Behind a robot's elbow there is an opening through which a small motor is fitted and its plugs are reached. It needs a lid.

- The housing has a flat face of 226 x 126 mm with 45 mm corners. The opening in it is 198 x 100 mm with 30 mm corners.
- From the centre of that face, M4 threads, 10 mm deep, lie at (±55, ±56.5) and (±106, 0) mm.
- The motor's leads bend right behind the opening. Leave at least 25 mm free outside the face, over the middle.
- Keep dust out (IP50). Liquid gasket on the face is allowed.
- It gets knocked by pallets and leaned on during service. It moves with the arm, so keep it light.
- 400 a year, with no more than €10,000 of tooling.

The leads need 25 mm of depth and the lid gets knocked, so it is a domed shell, 36 mm high outside and 31.5 mm inside. At 400 a year a sand pattern stays well within the tooling money. I use A356 aluminium, heat treated, with 4.5 mm at the crown.

The sides lean inward more and more toward the top, which releases the pattern and sheds blows. Only the rim is faced. It is about 5.5 mm wide and follows the edge of the housing's face, which gives the liquid gasket an unbroken land.

Each screw has a solid boss about 14 mm in radius. A scallop, 15.9 mm wide, is milled down to 8 mm above the rim, so an M4 x 16 screw is enough and a straight key reaches it. The holes lie 6.5 to 7 mm from the edge.

The model, in CadQuery:

```python
"""Rear cover."""

import math
import cadquery as cq

COVER_BOSS_R = 15
WIDE_SCALLOP = (15.875, 14)
STOCK = 3  # on machined faces across the pull
CLEARANCE = 4.5

HATCH = (226, 126, 45)
HATCH_COVER_ROWS = [(0, 0), (14, 2), (26, 16), (36, 36)]  # height, how far the outline is drawn in
GRIP = 8
CORNER_BOLTS = (110, 113)
END_BOLTS = 212
COVER_WALL = 4.5


def dome(inset, heights):
    """A faceted dome through outlines, one over the other."""
    length, width, r = HATCH
    outlines = []
    for drawn, h in zip([-0.4] + [drawn for _, drawn in HATCH_COVER_ROWS[1:]], heights):
        outline = (
            cq.Sketch()
            .rect(length - 2 * (drawn + inset), width - 2 * (drawn * 0.8 + inset))
            .vertices()
            .fillet(r - drawn * 0.6 - inset)
        )
        outlines.append(outline.moved(cq.Location(cq.Vector(0, 0, h))))
    return cq.Workplane("XY").placeSketch(*outlines).loft(ruled=True)


heights = [-STOCK] + [h for h, _ in HATCH_COVER_ROWS[1:]]
bolts = [(x * CORNER_BOLTS[0] / 2, y * CORNER_BOLTS[1] / 2) for x in (-1, 1) for y in (-1, 1)]
bolts += [(END_BOLTS / 2, 0), (-END_BOLTS / 2, 0)]

# the room leaves a boss round each screw
room = dome(COVER_WALL + 1, [heights[0], heights[1] - 2, heights[2] - 3, heights[3] - COVER_WALL])
boss_height = heights[-1] + 2 * STOCK
boss_foot = COVER_BOSS_R - boss_height * math.tan(math.radians(2))
for x, y in bolts:
    boss = cq.Solid.makeCone(boss_foot, COVER_BOSS_R, boss_height, cq.Vector(x, y, -2 * STOCK), cq.Vector(0, 0, 1))
    room = room.cut(cq.Workplane(obj=boss))

cover = dome(0, heights).cut(room)

# the joint face
cover = cover.cut(cq.Workplane("XY").rect(400, 400).extrude(-7))

# clearance holes
cover = cover.cut(cq.Workplane("XY").pushPoints(bolts).circle(CLEARANCE / 2).extrude(GRIP))

# scallops over the heads, open to the nearest part of the rim
wide, out = WIDE_SCALLOP
seats = cq.Workplane("XY", origin=(0, 0, GRIP))
cover = cover.cut(
    seats.rarray(CORNER_BOLTS[0], CORNER_BOLTS[1] + out, 2, 2).slot2D(wide + out, wide, 90).extrude(60)
)
cover = cover.cut(
    cq.Workplane("XY", origin=(0, 0, GRIP))
    .rarray(END_BOLTS + out, 1, 2, 1)
    .slot2D(wide + out, wide)
    .extrude(60)
)

result = cover
```
